Below an air conditioner's coil and fan, this part catches the water and forms the lower air outlet; 200,000 a year. From the middle of the underside at the wall (x right, y forward, z up), it serves a coil with its foot at y 158 to 183, z 90, x −340 to 244, a chute pouring at x −357, y 159, a 96 mm wheel on y 100, z 130, from x −332 to 240 with its motor to the right, and a 16 mm bore hose near x 360, z 81; the air guide from above ends at y 47, z 72. It screws to posts that end at y 82.3 to 82.8 (x −358, z 68; x 358, z 26 and 52), takes the casing's screws at x ±360, z 92, and carries a 680 mm flap on the axis y 163, z 37, with its drive at the left and two supports, and twelve 5 mm vane pins at y 75 in two rows of six at 48 pitch.

Water, air and flap all meet here, and one HIPS moulding keeps their positions true to each other. The trough runs from x −376 to 374, past the chute and the hose. Its floor falls 1:95, or 7.7 mm, to a spigot 17.2 across, which stretches the hose tight.

Behind the trough a sloping stabilizer parts the fan's suction from its discharge. Its comb of small ribs comes within 3.6 mm of the wheel. Below, the floor of the outlet takes over the air guide's curve at z 72.

Two side cheeks, at x ±347, carry the flap: a 5.3 mm hole at the right, an open slot and two screw bosses for the drive at the left. The twelve seats in the floor have 5 mm bores that widen underneath, so that barbed vane pins snap in. The mould opens up and down; slides form the spigot and the crosswise holes, and a further one, drawn out forward, forms the outlet's right end, which lies between a roof and the floor.

The part in FreeCAD (millimetres):

```python
"""Drain pan. The wall is y = 0, and forward is -y."""

import math
import FreeCAD as App
import Part
from FreeCAD import Vector

WALL, DRAFT = 2.5, 0.6
LEAN = math.tan(math.radians(DRAFT))
FALL = 1 / 95  # of the trough's floor
PILOT, SMALL_PILOT = 2.8, 2.3  # for ST3.5 and ST2.9 screws
TOP = 280
FRONT = -208
FRAME_WALL = 3  # of the casing's front
CREASE = (-205, 66.5)
BELLY = [(0, 0), (-143, 8.4, 70), (-179, 31, 110), CREASE]
PROFILE = BELLY + [(FRONT, 81), (FRONT, 237, 4), (-164, TOP - 164 * LEAN, 8), (0, TOP)]
OUTLET, LIP = 343, -104  # half width and rear edge of the outlet
FRAME_SCREWS = [(-360, 92), (360, 92)]
DUCT = (-343, 247)  # the air guide's two end walls
DUCT_X = sum(DUCT) / 2
RIB_TIP = 1.8
SCROLL = [(-68, 171), (-37, 147, 60), (-37, 77.5, 85), (LIP, 10.5)]
GUIDE_JOINT = 72
PAN_X, PAN_Y, PAN_RIM, PAN_LOW = (-376, 374), (-196, -149), 105, 72
TONGUE = [(-150, PAN_RIM), (-124, 79)]
CHEEK_X, EAR_Y, EAR_FOOT, PAN_SCREWS = 347, -84, 18, [(-358, 68), (358, 26), (358, 52)]
CHEEK_T = 1.9
GUIDE_REAR = -44.5
FENCE_X, FENCE_FOOT, FENCE_TOP = 252, 50, [(-108, TONGUE[1][1]), (-110, PAN_RIM)]  # closes the fan's right end; the air spreads under it
SPIGOT, HOSE_BORE = (360, 81.2), 16  # the spigot takes 16 mm drain hose
PIVOT = (-163, 37)
FLAP_PIN = 5
LUG_X = (-114, 114)
HANGER_X, HANGER_YS, HANGER_TOP = 7, (-189.5, -157), 67.5
SUPPORT_SCREWS = [(x + HANGER_X, y) for x in LUG_X for y in HANGER_YS]
STEPPER_X, STEPPER_OFFSET, STEPPER_EARS = -354.8, 8, 35
VANES = 6
VANE_PITCH = 48
VANE_AT = (-75, 46.7)
VANE_PIN = 5
VANE_SEAT = 7.5
VANE_GAP = 1.3
BANK_PITCH = 299.7
BANK_X = [DUCT_X + s * BANK_PITCH / 2 for s in (-1, 1)]
VANE_X = [(k - (VANES - 1) / 2) * VANE_PITCH for k in range(VANES)]
VANE_SPOTS = [bank + x for bank in BANK_X for x in VANE_X]
X, Y, Z = Vector(1, 0, 0), Vector(0, 1, 0), Vector(0, 0, 1)


def inset(points, d):
    """The section d to the right of an open one."""
    ways = [(Vector(*b[:2]) - Vector(*a[:2])).normalize() for a, b in zip(points, points[1:])]
    out = []
    for p, u, v in zip(points, ways[:1] + ways, ways + ways[-1:]):
        q = Vector(*p[:2]) + (u + v).cross(Z) * (d / (1 + u.dot(v)))
        out.append((q.x, q.y, *(r + d * math.copysign(1, u.cross(v).z) for r in p[2:])))
    return out


def band(points, d0, d1):
    return inset(points, d0) + inset(points, d1)[::-1]


def across(points, x0=-400, x1=400):
    """A section drawn out along the unit; a point's third value is its corner radius."""
    corners = [Vector(x0, p[0], p[1]) for p in points]
    stops = []
    for i, (p, corner) in enumerate(zip(points, corners)):
        if len(p) == 3 and p[2] > 0:
            u = (corners[i - 1] - corner).normalize()
            v = (corners[(i + 1) % len(corners)] - corner).normalize()
            half = u.getAngle(v) / 2
            reach = p[2] / math.tan(half)
            middle = corner + (u + v).normalize() * (p[2] / math.sin(half) - p[2])
            stops.append([corner + u * reach, middle, corner + v * reach])
        else:
            stops.append([corner])
    edges = []
    for stop, following in zip(stops, stops[1:] + stops[:1]):
        if len(stop) == 3:
            edges.append(Part.Arc(*stop).toShape())
        edges.append(Part.makeLine(stop[-1], following[0]))
    return Part.Face(Part.Wire(edges)).extrude(Vector(x1 - x0, 0, 0))


def block(xs, ys, zs):
    size = [abs(b - a) for a, b in (xs, ys, zs)]
    return Part.makeBox(*size, Vector(min(xs), min(ys), min(zs)))


def drafted(xs, ys, zs, axis, grow=1):
    """A block that has its sizes at the first of its two values along the axis, and widens (grow 1) or narrows (-1) by the draft toward the second."""
    spans = [xs, ys, zs]
    k = "xyz".index(axis)
    ends = []
    for level in spans[k]:
        more = grow * LEAN * abs(level - spans[k][0])
        (a0, a1), (b0, b1) = [(min(s) - more, max(s) + more) for s in (spans[(k + 1) % 3], spans[(k + 2) % 3])]
        end = []
        for a, b in ((a0, b0), (a1, b0), (a1, b1), (a0, b1)):
            p = [level] * 3
            p[(k + 1) % 3], p[(k + 2) % 3] = a, b
            end.append(Vector(*p))
        ends.append(end)
    first, second = ends
    sides = [[first[i - 1], first[i], second[i], second[i - 1]] for i in range(4)]
    faces = [Part.Face(Part.makePolygon(c + c[:1])) for c in ends + sides]
    return Part.makeSolid(Part.makeShell(faces))


def about(middle, size):
    return middle - size / 2, middle + size / 2


def rib(points, x, tip, root, t=RIB_TIP):
    """A wall across the unit at x, t thick at its tip and drafted toward its root."""
    return across(points, x - 5, x + 5).common(drafted(about(x, t), (-400, 400), (tip, root), "z"))


def cone(start, way, length, d, grow=1):
    return Part.makeCone(d / 2, d / 2 + grow * LEAN * length, length, Vector(*start), way)


def rod(start, way, length, d):
    return Part.makeCylinder(d / 2, length, Vector(*start), way)


def boss(body, top, way, height, d=8, pilot=PILOT, deep=12):
    """Adds a screw boss from its top toward its root."""
    return body.fuse(cone(top, way, height, d)).cut(rod(top, way, deep, pilot))


def trough(d):
    """The drain pan's trough (d = 0), or the room inside a wall of d; it falls toward the spigot."""
    (x0, x1), (y0, y1) = PAN_X, PAN_Y
    floor = [(x, PAN_LOW + d + FALL * (SPIGOT[0] - x)) for x in (-400, 400)]
    outline = [Vector(x, 0, z) for x, z in floor + [(400, TOP), (-400, TOP), floor[0]]]
    above = Part.Face(Part.makePolygon(outline)).extrude(Vector(0, -300, 0))
    return drafted((x0 + d, x1 - d), (y0 + d, y1 - d), (PAN_RIM, 60), "z", -1).common(above)


STEPPER_SCREWS = [(PIVOT[0] + s * STEPPER_EARS / 2, PIVOT[1] + STEPPER_OFFSET) for s in (-1, 1)]


def hose_notch():
    return drafted(about(SPIGOT[0] + 0.5, 24), about(EAR_Y, 6), (64, PAN_RIM), "z")


def over_guide(d=0):
    """All that lies above the stabilizer and the floor of the outlet, from d inside the floor's wall."""
    _, upper, lower, lip = inset(SCROLL, -d)
    return across([(TONGUE[0][0], 200), *TONGUE, SCROLL[-1], *[lip] * bool(d), lower, (upper[0], 200)], -450, 450)


def outlet_end():
    """The room under the motor, where the outlet runs on to its right end."""
    x, top = FENCE_X + 1.2, GUIDE_JOINT - 3
    room = drafted((x, OUTLET + 0.6), (GUIDE_REAR, -260), (5, top), "y")
    room = room.fuse(drafted((x - 4, x + 4), (GUIDE_REAR, -260), (5, FENCE_FOOT), "y"))
    return room.cut(across(SCROLL + [(LIP, 0), (0, 0), (0, SCROLL[0][1])]))


def under_seat(x, top=VANE_AT[1] - VANE_GAP - VANE_SEAT):
    """The room for a side vane's barbs."""
    return drafted(about(x, 7), about(VANE_AT[0], 7), (top, 15), "z")


shelf, (vane_y, vane_z) = TONGUE[1][1], VANE_AT
cheeks = []
for s, top in ((-1, FENCE_TOP), (1, [TONGUE[1]])):
    cheek = [(LIP, 0), (EAR_Y, EAR_FOOT), (GUIDE_REAR, 62), (GUIDE_REAR, shelf), *top, TONGUE[0], (PAN_Y[0] + 1, shelf + 2), (PAN_Y[0] + 2, 0)]
    cheeks.append(rib(cheek, s * CHEEK_X, 9, PAN_RIM, CHEEK_T).common(across(inset(PROFILE, 5.5))))
    cheeks.append(drafted((s * (CHEEK_X + 0.3), s * 365), about(EAR_Y, 2.2), (EAR_FOOT, shelf), "z"))
pan = cheeks[0].multiFuse(cheeks[1:])
pan = pan.cut(drafted((CHEEK_T / 2 - CHEEK_X, 0), (0, -200), (9, 120), "z").common(over_guide()))
pan = pan.fuse(trough(0))
pan = pan.fuse(across([*TONGUE, inset(TONGUE, WALL)[1], (TONGUE[0][0], PAN_RIM - WALL * math.sqrt(2))], -CHEEK_X - 0.5, CHEEK_X))  # stabilizer

comb = []  # on the stabilizer
for x in range(DUCT[0] + 10, DUCT[1], 15):
    if abs(x - DUCT_X) > 5:
        comb.append(across([(-146, 100.5), (-145, 102), (-127, 84), (-126.8, 81.3)], *about(x, 2)))
pan = pan.multiFuse(comb)

pan = pan.fuse(across(band(SCROLL, 0, -WALL), -CHEEK_X, CHEEK_X).common(block((-400, 400), (LIP + 0.3, 0), (9.2, GUIDE_JOINT))))  # floor of the outlet
guide = over_guide(1)
link = [(-140, shelf + 7), (-130, shelf + 7), (-116, shelf), (GUIDE_REAR, GUIDE_JOINT - 1), (GUIDE_REAR, 0), (-140, 0)]
pan = pan.fuse(rib(link, DUCT_X, shelf, 5).common(guide))  # the links that join the vanes stop on it
fence = [(PAN_Y[1], PAN_RIM), (PAN_Y[1], 30), (GUIDE_REAR, 30), (GUIDE_REAR, GUIDE_JOINT), (FENCE_TOP[0][0], GUIDE_JOINT), FENCE_TOP[1]]
pan = pan.fuse(rib(fence, FENCE_X, PAN_RIM, 20).common(guide))
roof = [(-126.5, shelf), TONGUE[1], (-121.5, GUIDE_JOINT), (GUIDE_REAR - 1.5, GUIDE_JOINT), (GUIDE_REAR - 4, GUIDE_JOINT - 4), (-123.5, GUIDE_JOINT - 4)]
pan = pan.fuse(across(roof, FENCE_X, CHEEK_X))  # under the motor
pan = pan.fuse(block((OUTLET, CHEEK_X), (0, -200), (0, GUIDE_JOINT - 1)).common(guide))
pan = pan.cut(outlet_end())

seats, sockets = [], []
for x in VANE_SPOTS:
    seats.append(drafted(about(x, 10.4), about(vane_y, 10.4), (vane_z - VANE_GAP, 28), "z").common(guide))
    seats.append(block(about(x, 7), about(vane_y, 7), (vane_z - 3, 30)))
    sockets.append(rod((x, vane_y, vane_z), -Z, VANE_GAP + VANE_SEAT, VANE_PIN))
    sockets.append(under_seat(x))
pan = pan.multiFuse(seats).cut(sockets)

for x, z in PAN_SCREWS:
    pan = pan.cut(rod((x, EAR_Y + 2, z), -Y, 4, 3.8))
pan = pan.cut(hose_notch())
pan = pan.fuse(cone((SPIGOT[0], PAN_Y[1] - 2, SPIGOT[1]), Y, 26, HOSE_BORE + 1.2, -1))
for x, y in SUPPORT_SCREWS:
    pan = boss(pan, (x, y, HANGER_TOP), Z, 12, 7, SMALL_PILOT, 7.7)
for x, z in FRAME_SCREWS:
    pan = boss(pan, (x, FRONT + FRAME_WALL, z), Y, 10.5, 7, SMALL_PILOT, 8)
pan = pan.cut(trough(WALL))
pan = pan.cut(cone((SPIGOT[0], PAN_Y[1] - 3.2, SPIGOT[1]), Y, 30, 12.4))
for y, z in STEPPER_SCREWS:
    pan = boss(pan, (STEPPER_X, y, z), X, -STEPPER_X - CHEEK_X, 7, deep=11)
pan = pan.cut([rod((-CHEEK_X - 3, *PIVOT), X, 6, 9.4), drafted(about(-CHEEK_X, 6), about(PIVOT[0], 9.4), (PIVOT[1], 0), "z")])
pan = pan.cut(rod((CHEEK_X - 3, *PIVOT), X, 6, FLAP_PIN + 0.3))

result = pan.removeSplitter()
Part.show(result)
```
